At the end of each of a drone's six arms, this part grips the upper half of a 25 mm carbon tube and carries the motor's plate. Take the crossing of motor axis and tube axis as the datum, with x outward and z up along the motor's axis: the tube ends at x = -31 and has a hole for a 3 mm pin in its top at x = -65, two lower clamp halves, each 18 mm wide, sit at x = -65 and -42 with M3 screws at y = ±16.3, and the motor's plate lies at z = 8 on four M3 bolts at (±22, ±19), with motor leads rising near x = -28 and screw heads hanging 1.7 mm below it on a 25 mm circle. The motor pulls with up to 28 N and twists with 0.6 N m, outdoors and among paint splashes; the year's need is 18.

The motor must sit at a fixed angle and radius on a thin tube, so the mount is a clamp half and a frame in one piece. I mill it from 6061-T6 and anodise it.

Two arches, 29 mm outside, leave 2 mm of metal over the tube. They stop 0.3 mm short of its axis, so the screws close on the tube before the halves meet. The pin's hole in the rear arch is a press fit and sets angle and radius; the clamps only hold.

The frame is 46 mm wide and 7.7 mm high, with an open middle for leads and screw heads. Its side rails are 8 mm wide at the bolts and 4.5 mm beside the motor. If the outer bolts carry half the thrust, 14 N x 38 mm on 89 mm³ gives 6 MPa there. The tube's end stands 2 mm out of the front arch, in the open middle, and meets no stop there, so only the pin sets the radius.

The model, in build123d:

```python
"""Motor mount. The upper halves of both clamps, and the frame that carries the motor plate."""

from build123d import *

TUBE_D = 25
M3_CLEAR = 3.4
SPLIT = 0.3  # each half of a clamp stops this far short of the tube's axis
DOWEL_D = 3
DOWEL_FIT = 0.02
RING_X, RING_W, RING_OD, RING_BLEND = (-65, -42), 18, 29, 8
EAR_W = 40
EAR_Y = 16.3
MOUNT_H, MOUNT_W, MOUNT_HALF = 8, 46, 30
MOUNT_WINDOW, MOUNT_BAY = 30, (32, 37)
MOUNT_BOLT_X, MOUNT_BOLT_Y = 22, 19
UP = (Align.CENTER, Align.CENTER, Align.MIN)
CUT = Mode.SUBTRACT


def corners(x, y):
    return [(-x, -y), (x, -y), (x, y), (-x, y)]


MOUNT_BOLTS = corners(MOUNT_BOLT_X, MOUNT_BOLT_Y)
CLAMP_SCREWS = [(x, y) for x in RING_X for y in (-EAR_Y, EAR_Y)]

tail, neck = RING_X[0] - RING_W / 2, RING_X[1] + RING_W / 2
with BuildPart() as mount:
    with BuildSketch(Plane.XY.offset(SPLIT)) as outline:
        Polygon((tail, -EAR_W / 2), (neck, -EAR_W / 2), (neck + 6, -MOUNT_W / 2), (MOUNT_HALF, -MOUNT_W / 2),
                (MOUNT_HALF, MOUNT_W / 2), (neck + 6, MOUNT_W / 2), (neck, EAR_W / 2), (tail, EAR_W / 2), align=None)
        fillet([v for v in outline.vertices() if abs(v.X - neck) < 0.1], 8)
        fillet([v for v in outline.vertices() if v.X < tail + 0.1 or v.X > MOUNT_HALF - 0.1], 3)
    extrude(amount=MOUNT_H - SPLIT)
    for x in RING_X:
        with BuildSketch(Plane.YZ.offset(x)) as arch:
            Circle(RING_OD / 2)
            Rectangle(EAR_W - 6, 2 * MOUNT_H)
            fillet([v for v in arch.vertices() if v.Y > 0 and abs(v.X) < RING_OD / 2], RING_BLEND)
            with Locations((0, SPLIT)):
                Rectangle(EAR_W, RING_OD, align=(Align.CENTER, Align.MIN), mode=Mode.INTERSECT)
        extrude(amount=RING_W / 2, both=True)
    with BuildSketch():
        with Locations((neck, 0)):
            RectangleRounded(MOUNT_HALF - 4 - neck, MOUNT_WINDOW, 4.5, align=(Align.MIN, Align.CENTER))
        RectangleRounded(*MOUNT_BAY, 4.5)
    extrude(amount=MOUNT_H, mode=CUT)
    with BuildSketch(Plane.YZ.offset(tail)):
        Circle(TUBE_D / 2)
    extrude(amount=neck - tail + 4, mode=CUT)
    with Locations(*MOUNT_BOLTS):
        Cylinder(M3_CLEAR / 2, MOUNT_H, align=UP, mode=CUT)
    with Locations(*CLAMP_SCREWS):
        Cylinder(3 / 2, RING_OD, align=UP, mode=CUT)  # tapped M3
    with Locations((RING_X[0], 0)):
        Cylinder((DOWEL_D - DOWEL_FIT) / 2, RING_OD, align=UP, mode=CUT)  # for the tilt pin

result = mount.part
```
